With a service hatch open, a technician's hand can reach the inner face of a small cooling fan that may still be running. Cover that face.

- Fan: 70 mm square, 66 mm bore, four screws M3 on a 61.5 mm square
- The blades start 3 mm behind the fan's face
- A 12 mm test finger must not reach them
- As little loss of airflow as possible
- Filtered outside air, sometimes damp
- Needed: 100 a year

Bars with gaps that stop a fingertip short of the blades are enough, and the fan's own four screws can hold them. I cut the guard by laser from 1 mm 5052 sheet and tumble it, so that the edges are safe to touch.

It is 70 mm square, like the fan, with 5 mm corners and 3.4 mm screw holes. Ten slots, 4 mm wide, lie 6 mm apart and leave bars of 2 mm. A 12 mm finger with a round end enters a slot by 6 − √(6² − 2²) = 0.3 mm, well short of the blades behind. The standard jointed test finger has a slimmer tip, a wedge of 37° with a radius of 2 mm, and enters by 2 + (2 − 2/cos 18.5°)/tan 18.5° = 1.7 mm. The blades lie only 1 + 3 = 4 mm behind the guard's outer face, so that finger stops 2.3 mm short of them.

Eight slots, 6 mm wide and 8 mm apart, would open 73% of the bore, but the same finger would enter them by 4.7 mm and touch the blades. The guard is still to be tested with the jointed finger, pressed in between the longest bars, which bend most.

The slots follow the round bore, long in the middle and short at the edges. They open about 2,080 mm² together, or 61% of the bore. The sheet stays flat, since the fan's frame supports it all round.

The model, in CadQuery:

```python
"""Finger guard."""

import math
import cadquery as cq

CLEAR = {2.5: 2.9, 3: 3.4, 4: 4.5, 5: 5.5, 6: 6.6, 8: 9}
GRILLE_PITCH = 6
FAN_HOLES = 61.5


def grille(d, width, thickness):
    """Round-ended slots that fill a circle."""
    count = d // GRILLE_PITCH
    rows = [GRILLE_PITCH * (k - (count - 1) / 2) for k in range(count)]
    slots = cq.Workplane("XY")
    for v in rows:
        reach = round(math.sqrt(d * d / 4 - v * v) - 2)
        slots = slots.add(
            cq.Workplane("XY").center(0, v).slot2D(2 * reach + width, width).extrude(thickness)
        )
    return slots.combine()


part = cq.Workplane("XY").box(70, 70, 1, centered=(True, True, False)).edges("|Z").fillet(5)
part = part.cut(grille(64, 4, 1))  # the jointed test finger stops 2.3 short of the blades
part = part.cut(
    cq.Workplane("XY")
    .rect(FAN_HOLES, FAN_HOLES, forConstruction=True)
    .vertices()
    .circle(CLEAR[3] / 2)
    .extrude(1)
)

result = part
```
